An indoor robot of up to 420 kg drives on two hub motors, and each needs a tread. The axle runs 85 mm above the floor. The steel rim is 146 mm in diameter over 46 mm of its width, then steps down to 132 mm for the last 4 mm on the outboard side. The wheel's outer cap, which is fitted after the tyre, carries on from there at 132 mm. The wheel housing's crown is 104 mm above the axle, and the wheel can rise 12 mm towards it.

A wheel carries about 0.3 kN empty and up to 0.8 kN laden, at 1 m/s, and often turns on the spot. Its brake grips with 32 N m. On a ramp the contact needs a friction coefficient of at least 0.5. Floors are smooth and dry, and must not be marked by hard edges. 1,000 tyres a year.

Grip decides the material: natural rubber, compression moulded and then bonded to the rim. The axle height sets the diameter at 170 mm, which leaves 12 mm of rubber over the main seat. At full rise the tread still clears the housing by 7 mm.

The bore follows the rim's step, and is moulded at 144.5 and 133.5 mm. The smaller bore forms a lip 5 mm wide. The tyre is pushed on from outboard until this lip meets the rim's step, so it finds its place without a jig.

Moulded rubber of this size holds only about ±0.7 mm. With bores just 0.1 mm wider than the rim, a tyre may sit 0.4 mm loose all round, too much for a sound bond, or its lip may be caught under the outer cap. The main bore is therefore 1.5 mm smaller than the rim, so that every tyre is stretched on by 0.8 to 2.2 mm and presses on its glue. The outside is moulded at 168.7 mm, which the stretch brings back to 170 mm. The lip's bore is 1.5 mm wider than the cap, and so always clears it, by at least 0.4 mm all round.

Braking loads the bond with 32/0.073 = 438 N over π × 146 × 43 = 19,700 mm², only 0.02 MPa. The tyre is 48 mm wide. Its outer edges are rounded by 8 mm, which leaves 32 mm of flat tread. The mould parts in the middle of the tread, round a stepped core.

The part in OpenSCAD (millimetres):

```openscad
// Tyre, as moulded. z runs outboard along the axle, and counts from the robot's middle plane.

$fn = 240;

TYRE_D = 168.7;  // 170 once it is stretched onto the rim
TYRE_X = [245, 293];
LIP_BORE = 133.5;  // clears the rim's end and the outer cap, which are 132
SEAT_BORE = 144.5;  // grips the rim, which is 146
BACK_END = 288;
SHOULDER_R = 8;
eps = 0.01;

// Half section of a cylinder about z, from low to high.
module half_section(d, low, high) {
    translate([0, low]) square([d / 2, high - low]);
}

module tyre_profile() {
    difference() {
        offset(r = SHOULDER_R) offset(delta = -SHOULDER_R)
            half_section(TYRE_D, TYRE_X[0], TYRE_X[1]);
        translate([-eps, 0])
            half_section(LIP_BORE + 2 * eps, TYRE_X[0] - eps, TYRE_X[1] + eps);
        translate([-eps, 0])
            half_section(SEAT_BORE + 2 * eps, TYRE_X[0] - eps, BACK_END);
    }
}

rotate_extrude() tyre_profile();
```
